An analyzer prints its results on 56 mm thermal paper, which rises out of a notch in the top of the case. The user tears the slip off with one hand against this part.

- Datum: middle of the notch's floor, on the upright rear face of the case wall.
- That face offers a bonding area 63.7 wide, reaching about 5 below the notch's floor.
- The case top is 6.4 above the notch's floor.
- The paper is centred and rises 2.3 behind the face. It must slide up the part without catching.
- Tearing pulls with up to 10 N at the upper edge.
- The printed lines below the edge should stay readable.
- 400 a year; all sizes in mm.

Readable print behind the bar calls for a clear material, and the shape is a plain strip: acrylic sheet, 2 mm thick, cut by laser.

At 63 mm it is 3.5 mm wider than the paper on each side and still drops into its 63.7 mm place. It is 11.5 mm high. Some 4.8 mm is bonded below the notch's floor, and 6.7 mm stands above, so the tearing edge lies just proud of the case top. The 2 mm thickness leaves the paper 0.3 mm behind the bar's smooth rear face, which guides it upward.

A 10 N pull at the edge bends the bar at the notch's floor: 10 × 6.7 / (63 × 2²/6) = 1.6 MPa, far below what acrylic bears. The corners are rounded by 1 mm so that they do not snag paper or fingers.

The model, in CadQuery:

```python
"""Tear bar, drawn lying flat.

The origin is the middle of the tearing edge, 6.7 above the notch's floor; y points up.
z = 0 is the rear face, on which the paper slides; z = 2 is the face bonded to the case wall.
"""

import cadquery as cq

PANE_T = 2
TEAR_BAR = (63, 11.5)

result = (
    cq.Workplane("XY")
    .center(0, -TEAR_BAR[1] / 2)
    .rect(*TEAR_BAR)
    .extrude(PANE_T)
    .edges("|Z")
    .fillet(1)
)
```
